A hinged cover is needed over the battery and electronics bay of an orchard robot tractor. The datum is the middle of its rear edge, level with the panels on either side. The bodywork in front of it ends 1,150 mm ahead, 600 mm wide and 209 mm high; from there the roof line must fall 6.2° to the rear, where the width is 534 mm. The cover turns through 70° about an axis 6 mm behind the datum. A separate rear wall, a front frame and two lengthwise ribs join it inside and take the hinges, the rubber feet and two 300 N gas struts. On the left side, 950 mm ahead and 75 mm up, sits a quarter-turn latch with a 22 mm barrel. Branches scrape over it, and it must shed rain. The yearly need is 20.

Roof and both sides can come from one sheet with two bends, so no seam lies where rain falls. I use 1.9 mm DC01, laser cut and bent with a 3 mm inside radius. The rounded edges also let branches slide off.

The sides are 206 mm high in front and 81 mm at the rear, because the roof falls while the lower edge stays level. That edge ends 3 mm above the neighbouring panels, so the sheet never rests on their paint; the rubber feet carry it. In front I leave 4 mm to the fixed bodywork, so the edges do not rub as the hood swings up. But the fixed roof ahead falls to the rear too, and its 0.6 m² drains into this gap: 12 litres an hour in rain of 20 mm/h, which the cover alone would let into the bay. So I ask the designer of the fixed bodywork for a strip of 1 mm sheet, 40 mm wide, under its rear edge, across the roof and down both sides. It reaches 20 mm under the hood, 4 mm below my roof and 2 mm inside my sides. Across the roof it carries a foam seal 6 mm thick, which the shut hood presses to 4 mm, so the water turns to the sides. At its two lower ends the strip bends outward through the 3 mm under my lower edge, and the water runs off over the neighbouring panels. Until the fixed bodywork has this strip, the cover does not keep the bay dry, and misses the need to shed rain.

The ends are left open for the rear wall and the front frame, which are welded in. Hinge and strut forces go into the rear wall and the lengthwise ribs, so the skin needs only one hole: 22.5 mm in the left side, for the latch.

The part in build123d (millimetres):

```python
"""Hood. The datum, the middle of its rear edge level with the panels, lies at (0, 530, 1125); the front points to -Y, the left side to +X."""

from functools import cache
from math import atan2, cos, degrees, radians, sin
from build123d import *

UP = (0, 0, 1)
SKIN = 1.9
SKIN_BEND = 3
SEAM_Y = -620
SEAM_HALF = 300
SEAM_Z = 1334
ROOF_SLOPE = 6.2
HOOD_BACK = 530
HOOD_BACK_HALF = 267
HOOD_BOTTOM = 1128
HOOD_GAP = 4  # needs a strip on the fixed bodywork to drain it, which reaches 20 under the hood
HOOD_LATCH = (-420, 1200)
POD_TOP = 1125
LATCH_HOLE = 22.5


def outline(*corners):
    """A face through corners (u, v); a third number rounds that corner."""
    with BuildSketch() as face:
        Polygon(*[c[:2] for c in corners], align=None)
        for u, v, radius in (c for c in corners if len(c) > 2 and c[2]):
            fillet(face.vertices().sort_by_distance((u, v, 0))[0], radius)
    return face.sketch


def mirrored(half):
    """Corners of one half, followed by those of the other half."""
    return [*half, *[(-c[0], *c[1:]) for c in half[::-1] if c[0]]]


def polar(centre, radius, angle):
    return centre[0] + radius * cos(radians(angle)), centre[1] + radius * sin(radians(angle))


def between(a, b, v):
    """The first coordinate of the line from a to b where its second is v."""
    return a[0] + (b[0] - a[0]) * (v - a[1]) / (b[1] - a[1])


def block(x, y, z, radius=0, mode=Mode.ADD):
    """A box from and to along each axis, with its longest edges rounded."""
    solid = Solid.make_box(x[1] - x[0], y[1] - y[0], z[1] - z[0], Plane((x[0], y[0], z[0])))
    add(solid.fillet(radius, solid.edges().sort_by(SortBy.LENGTH)[-4:]) if radius else solid, mode=mode)


def aim(point, way, across=None):
    """The place whose Z points that way: here, out of the hood's left side."""
    return Location(Plane(point, x_dir=across, z_dir=way))


ROOF = Pos(0, SEAM_Y, SEAM_Z) * Rot(-ROOF_SLOPE, 0, 0)


def hood_half(y):
    return between((SEAM_HALF, SEAM_Y), (HOOD_BACK_HALF, HOOD_BACK), y)


HOOD_TAPER = degrees(atan2(SEAM_HALF - HOOD_BACK_HALF, HOOD_BACK - SEAM_Y))


def hood_body(inset):
    with BuildPart() as part:
        extrude(Plane.XY.offset(HOOD_BOTTOM - inset) * outline(*mirrored([(hood_half(y) - inset, y) for y in (SEAM_Y - 20, HOOD_BACK + 20)])), 300, dir=UP)
        split(bisect_by=Plane(ROOF).offset(-inset), keep=Keep.BOTTOM)
        fillet(part.faces().sort_by(Axis.Z)[-1].edges().sort_by(SortBy.LENGTH)[-2:], SKIN_BEND + SKIN - inset)
    return part.part


HOOD_LATCH_AT = aim((hood_half(HOOD_LATCH[0]), *HOOD_LATCH), (*polar((0, 0), 1, HOOD_TAPER), 0), (*polar((0, 0), 1, HOOD_TAPER - 90), 0))


@cache
def make_hood():
    with BuildPart() as part:
        add(hood_body(0))
        add(hood_body(SKIN), mode=Mode.SUBTRACT)
        block((-400, 400), (SEAM_Y + HOOD_GAP, HOOD_BACK), (POD_TOP, SEAM_Z + 10), mode=Mode.INTERSECT)
        with Locations(HOOD_LATCH_AT):
            Cylinder(LATCH_HOLE / 2, 10, mode=Mode.SUBTRACT)
    return part.part


result = make_hood()
```
